- Rounds off the top of a drone's tail fin. Both fins use the same cap.
- It is glued to the fin's flat top. Datum: the leading edge of that face.
- The face is a symmetrical section, 59 mm long and 5.3 mm thick at most.
- A slot in the face takes whatever sets the cap in place: 16.2 mm long and 2.6 mm wide, centred 25 mm back. It goes through the fin's top wall, which is 0.9 mm thick, into the hollow fin.
- Below the face, the fin's leading edge leans back by 31° and its trailing edge by 14°; the cap should continue them without a step.
- No load but the airflow and knocks in handling.
- Outdoors, -20 to 40 °C.
- Two on each aircraft, 120 a year.

Since nothing loads this cap but air and knocks, shape and weight decide it.

It rises 9 mm. The leading edge leans back further than the fin's, and more and more so, until 29 mm of chord is left at the top. The section thins on the way from 9% to 8% of the chord.

The cap is solid. At less than 2 g there is hardly anything to save, and a hollow would need its own hole to let the powder out.

A tongue, 16 x 2.4 mm and 3.5 mm deep, sits in the fin's slot with 0.1 mm on each side. It stops the cap from sliding or turning while the glue sets. The section is symmetrical, so one shape serves both fins.

Made in PA12 powder, it stands upright, and each layer is a section of the fin.

The model, in CadQuery:

```python
"""Fin cap: x forward and z up from the aircraft's origin, y from the fin's own middle plane.

The leading edge of the fin's top face, the brief's datum, is at x = -593, y = 0, z = 136.
"""

import cadquery as cq

EDGE = 0.9                       # thickness of the trailing edges
FIN_TOP = (136, -593, -652, 0.085)
FIN_CAP = [FIN_TOP, (140, -598, -653, 0.082), (143, -608, -653.5, 0.075), (145, -624, -653, 0.07)]


def foil_point(station, u, side):
    """A point of a symmetric NACA four-digit section, u squared along its chord, on one side (1) or the other (-1)."""
    z, nose, tail, thick = station
    s, chord = u * u, nose - tail
    half = 5 * thick * chord * (0.2969 * u - 0.126 * s - 0.3516 * s ** 2 + 0.2843 * s ** 3 - 0.1036 * s ** 4) + EDGE / 2 * s
    return cq.Vector(nose - s * chord, -side * half, z)


def foil_points(station, side, count=9):
    """Points from nose to tail."""
    return [foil_point(station, k / (count - 1), side) for k in range(count)]


def foil(station):
    upper, lower = foil_points(station, 1), foil_points(station, -1)
    curves = [cq.Edge.makeSpline(points, parameters=list(range(len(points)))) for points in (upper, lower)]
    return cq.Wire.assembleEdges([*curves, cq.Edge.makeLine(upper[-1], lower[-1])])


def upright(stations):
    """A fin through stations (z, nose, tail, thickness), standing in the plane y = 0."""
    return cq.Workplane(obj=cq.Solid.makeLoft([foil(s) for s in stations]))


FIN_KEY = (-618, 16, 2.4)


def fin_key():
    x, long, thick = FIN_KEY
    return (
        cq.Workplane("XY", origin=(x, 0, FIN_TOP[0] - 3.5))
        .rect(long, thick)
        .extrude(4)
    )


result = upright(FIN_CAP).union(fin_key())
```
